This closes the underside of an angled plug handle, over a 14 mm cable. Datum: plug axis at the nose's face; mm back and down.

- The cover's place starts 51 back. As far as 81 back the handle has a floor there, 2.8 below its outer skin; behind that it is open. The edge runs 4.5 down to about 101 back, then straight to 2.2 below the grip's axis at the end cap's seam. That axis falls at 45° through the seam's middle (149.5 back, 43 down).
- Beside the edge the handle lies 0.8 below its outer skin. Its tongue reaches 1.8 past the edge inside, 2.8 below the skin.
- A 2.5 screw pilot opens 70 back, 23.4 down, in a 7.9 wide seat sunk in the floor.
- The end cap's 44.5 bore goes 4.1 past the seam; its bead, 42.8 across, snaps over both parts.
- The handle's four webs lie 102, 112, 122 and 132 back, where the cable is 6.5, 10, 16 and 25.5 down.

An 80 kg person may tread on it. Wet hands must not slip. Stay below the outer skin. 20,000 a year, outdoors.

Being trodden on calls for a tough plastic and support from inside. It is flame-retardant polycarbonate, injection moulded, with a 1.8 wall that just clears the handle's tongue.

Four webs, 1.6 thick near the wall, stand opposite the handle's and stop 0.2 short of them, so a foot's load passes straight across after a small give. Each has a 16 wide slot for the cable and 0.9 radii at its roots.

Nine round ribs at 4.6 pitch give the hand its hold. They rise 0.6, less than the 0.8 by which the surface is sunk, so they stay below the skin.

One screw holds the front, with 1.2 of plastic under its head. At the rear the rim runs on under the end cap, with a groove and barb for its bead. The gate sits there too, on a small flat that the cap hides.

The model, in CadQuery:

```python
"""Grip cover."""

import math
import cadquery as cq

DRAFT = 0.6
CORE_DRAFT = 0.55
FAR = 400
SCREW_CLEAR = 2.7
SCREW_SEAT = 5.4
HANDLE = [(0, -43, 0, 28.2, 21.3, 14.5), (0, -75, 0, 27.6, 20.8, 15), (-0.5, -82, 4, 26.7, 19, 16.5), (-3, -93, 13, 24.6, 17.4, 16.5),
          (-8.5, -106, 27, 22.3, 17.7, 17), (-19, -122.5, 42, 20.8, 19.6, 18.5), (-30.5, -138, 45, 21.3, 20.7, 19.5), (-43, -149.5, 45, 23.5, 23.3, 21.5)]
CROWN = 0.25
GRIP = cq.Location((0, *HANDLE[-1][:2]), (1, 0, 0), -HANDLE[-1][2])  # on the end cap's seam, z forward along the grip
WEBS, WEB_SLOT, HANDLE_WEB, COVER_WEB = [(-102, -6.5, 17), (-112, -10, 19), (-122, -16, 22), (-132, -25.5, 25)], 16, 2.4, 1.6
COVER_ROOT = 0.9
TONGUE = 1.8
TONGUE_PLAY = 0.2
LINER_END = 2.2
REAR_BORE = 36.4
RIM_DRAFT = 6
RECESS, RECESS_RIM, RECESS_END, COVER_T, COVER_PLAY = 0.8, 4.5, 7.5, 1.8, 0.12
COVER_FRONT, COVER_EDGE, COVER_KNEE, COVER_REAR = -51, -4.5, -101.5, -1.5
RIBS, RIB_FROM, RIB_PITCH, RIB_R, RIB_H = 9, 12.5, 4.6, 1.1, 0.6
COVER_SCREW, COVER_GATE = (0, -24.6, -70), (0, -59.4, -137.6)
BARB_R = 22.1
BARB_LOW = 20.5
BARB_LENGTH = 4
BEAD = 0.7
BEAD_W = 1.2


def slope(length, angle=DRAFT):
    return length * math.tan(math.radians(angle))


def place(body, location):
    return cq.Workplane(obj=body.val().moved(location))


def dee(angle, radius, flat, corner):
    """The Type 2 outline: a circle with a flat on top and rounded corners. Gives its reach from the middle at an angle."""
    x, y = abs(math.cos(angle)), math.sin(angle)
    cx, cy = math.sqrt((radius - corner) ** 2 - (flat - corner) ** 2), flat - corner
    if y > 0 and flat * x / y <= cx:
        return flat / y
    if y * cx <= x * cy:
        return radius
    along = x * cx + y * cy
    return along + math.sqrt(along ** 2 + corner ** 2 - cx ** 2 - cy ** 2)


def section(y, z, lean, radius, flat, corner, inset=0):
    """That outline as one smooth curve for lofting. Its flat is crowned, for draft to both sides."""
    points = []
    for angle in map(math.radians, range(145, 505, 10)):
        reach = dee(angle, radius - inset, flat - inset, corner - inset)
        points.append(cq.Vector(reach * math.cos(angle), reach * math.sin(angle) + CROWN * max(math.sin(angle), 0) ** 6, 0))
    curve = cq.Edge.makeSpline(points, periodic=True, parameters=list(range(37)))
    return cq.Wire.assembleEdges([curve]).moved(cq.Location((0, y, z), (1, 0, 0), -lean))


def turned(profile):
    """A body of revolution about z from (radius, z) corners."""
    return cq.Workplane("XZ").polyline(profile).close().revolve(360, (0, 0, 0), (0, 1, 0))


def hull(inset=0):
    """The handle's outer body: a straight collar, a crease, and the bend into the grip."""
    rings = [section(*row, inset) for row in HANDLE]
    return cq.Workplane(obj=cq.Solid.makeLoft(rings[:2], True).fuse(cq.Solid.makeLoft(rings[1:])))


def underside(up, front, rear):
    """All that lies under the cover's edge raised by up, from z = front to a station on the grip."""
    corners = [(COVER_EDGE + up, front), (COVER_EDGE + up, COVER_KNEE - slope(up, HANDLE[-1][2] / 2)),
               *((GRIP * cq.Location((0, y, rear))).toTuple()[0][1:] for y in (COVER_REAR + up, -45)), (-80, front)]
    side = cq.Workplane("YZ", origin=(-40, 0, 0)).polyline(corners).close().extrude(80)
    for corner, radius in zip(corners, (3 + up, 12 + up, 3 * (rear > 0))):
        if radius > 1:
            side = side.edges(cq.selectors.NearestToPointSelector((0, *corner))).fillet(radius)
    return side


def behind_cone(z, radius, angle=RIM_DRAFT):
    """All that lies behind a shallow cone through (radius, z): it gives a rim its draft to both sides."""
    return turned([(0, z - slope(radius, angle)), (80, z + slope(80 - radius, angle)), (80, -FAR), (0, -FAR)])


def housing():
    """Handle and grip cover as one solid body."""
    groove = BARB_R - BEAD - 0.05
    recess = underside(RECESS_RIM, COVER_FRONT + 1.5, RECESS_END).intersect(behind_cone(COVER_FRONT + 1.5, HANDLE[0][3]))
    # The barb that the end cap snaps over fades out at top and bottom, so that cap and shells flex and nothing has to stretch
    barb = turned([(0, 0.5), (groove, 0.5), (groove, -BEAD_W), (BARB_R, -BEAD_W - BEAD - 0.05), (BARB_R, -BEAD_W - BEAD - 0.3), (groove - 0.1, 0.35 - BARB_LENGTH),
                   (groove - 4, -BARB_LENGTH), (0, -BARB_LENGTH)])
    barb = barb.intersect(cq.Workplane("XY").ellipse(BARB_R + 0.3, BARB_LOW).extrude(BARB_LENGTH + 1, both=True))
    return (
        hull()
        .cut(recess.cut(place(behind_cone(RECESS_END, HANDLE[-1][3], -RIM_DRAFT), GRIP)).cut(hull(RECESS)))
        .cut(place(behind_cone(0.02, BARB_LOW), GRIP))
        .union(place(barb, GRIP))
    )


def liner(end):
    """The room within the cover's inner face, as far as a station on the grip."""
    ahead = cq.Workplane("XY", origin=(0, 0, end)).box(2 * FAR, 2 * FAR, FAR - end, centered=(True, True, False))
    return hull(RECESS + COVER_T).intersect(place(ahead, GRIP))


COVER_SEAT = cq.Location(COVER_SCREW, (1, 0, 0), 90)


def webs():
    """Each is COVER_WEB thick 20 from the cable's middle, and thins up from there."""
    plates = []
    for z, y, length in WEBS:
        side = [(-h, k * (COVER_WEB / 2 - slope(20 - h, CORE_DRAFT))) for h, k in ((35, 1), (-15, 1), (-15, -1), (35, -1))]
        end = -(length - WEB_SLOT) / 2
        flare = WEB_SLOT / 2 + slope(40, 2)
        slot = (
            cq.Workplane("XY", origin=(0, y, z - 5))
            .moveTo(-WEB_SLOT / 2, end)
            .threePointArc((0, -length / 2), (WEB_SLOT / 2, end))
            .lineTo(flare, 40)
            .lineTo(-flare, 40)
            .close()
            .extrude(10)
        )
        plates.append(cq.Workplane("YZ", origin=(-30, y, z)).polyline(side).close().extrude(60).cut(slot))
    return plates


def web_roots(room):
    """The edges along which the webs' flanks meet the curved wall of a room."""
    flanks = [face for face in room.faces("%PLANE").vals()
              if any(abs(face.Center().z - z) < HANDLE_WEB for z, _, _ in WEBS) and abs(face.normalAt().z) > 0.99]
    return [edge for face in flanks for edge in face.Edges() if edge.geomType() == "BSPLINE"]


def cover_boss():
    return place(turned([(0, -1.2), (3.8, -1.2), (3.8 + slope(31.2, 1), 30), (0, 30)]), COVER_SEAT)


def rib(k, wall):
    """The k-th grip rib from the rear; they fan out toward the outside of the bend."""
    fan = (k / (RIBS - 1)) ** 2
    plane = cq.Plane(GRIP * cq.Location((0, -6 - 3 * fan, RIB_FROM + k * RIB_PITCH), (1, 0, 0), 17 * fan))
    points = []
    for way in (plane.xDir, -plane.yDir, -plane.xDir):
        ray = cq.Edge.makeLine(plane.origin, plane.origin + way * 60)
        tip = max(ray.intersect(wall).Vertices(), key=lambda vertex: (vertex.Center() - plane.origin).dot(way))
        face = min(wall.Faces(), key=lambda face: face.distance(tip))
        points.append(tip.Center() - face.normalAt(tip.Center()).normalized() * (RIB_R - RIB_H))
    arc = cq.Edge.makeThreePointArc(*points)
    start = arc.startPoint()
    bead = cq.Workplane(cq.Plane(start, arc.arcCenter() - start, arc.tangentAt(0))).circle(RIB_R).sweep(cq.Workplane(obj=arc))
    for end in points[::2]:
        bead = bead.add(cq.Workplane(cq.Plane(end, normal=plane.zDir)).sphere(RIB_R + 0.1))
    return bead


def cover_outline():
    return underside(-COVER_PLAY, COVER_FRONT, -10).intersect(behind_cone(COVER_FRONT - 0.35, HANDLE[0][3] - RECESS - COVER_T, -RIM_DRAFT))


def cover_skin():
    skin = housing().intersect(cover_outline())
    wall = hull(RECESS).val()
    for k in range(RIBS):
        skin = skin.union(rib(k, wall))
    # A land for the gate on the rim's corner, where the end cap stands clear of it
    land = (
        cq.Workplane("XY", origin=COVER_GATE)
        .polyline([(0, 0), (-15, slope(15, 1)), (-15, -2), (15, -2), (15, slope(15, 1))])
        .close()
        .extrude(2, both=True)
    )
    return skin.cut(land)


def cover_room():
    rear = turned([(0, LINER_END), (REAR_BORE / 2, LINER_END), (REAR_BORE / 2 + 0.3, -BARB_LENGTH), (0, -BARB_LENGTH)])
    room = liner(LINER_END).union(place(rear, GRIP)).cut(cover_boss())
    below = underside(-TONGUE - TONGUE_PLAY, COVER_FRONT, -10)
    for web in webs():
        room = room.cut(web.intersect(below))
    return room.newObject(web_roots(room)).fillet(COVER_ROOT)


def cover_screw_hole():
    return place(turned([(0, -1.2), (SCREW_CLEAR / 2, -1.2), (SCREW_CLEAR / 2, 0), (SCREW_SEAT / 2, 0), (SCREW_SEAT / 2 + slope(30), 30), (0, 30)]), COVER_SEAT)


result = cover_skin().cut(cover_room()).cut(cover_screw_hole())
```
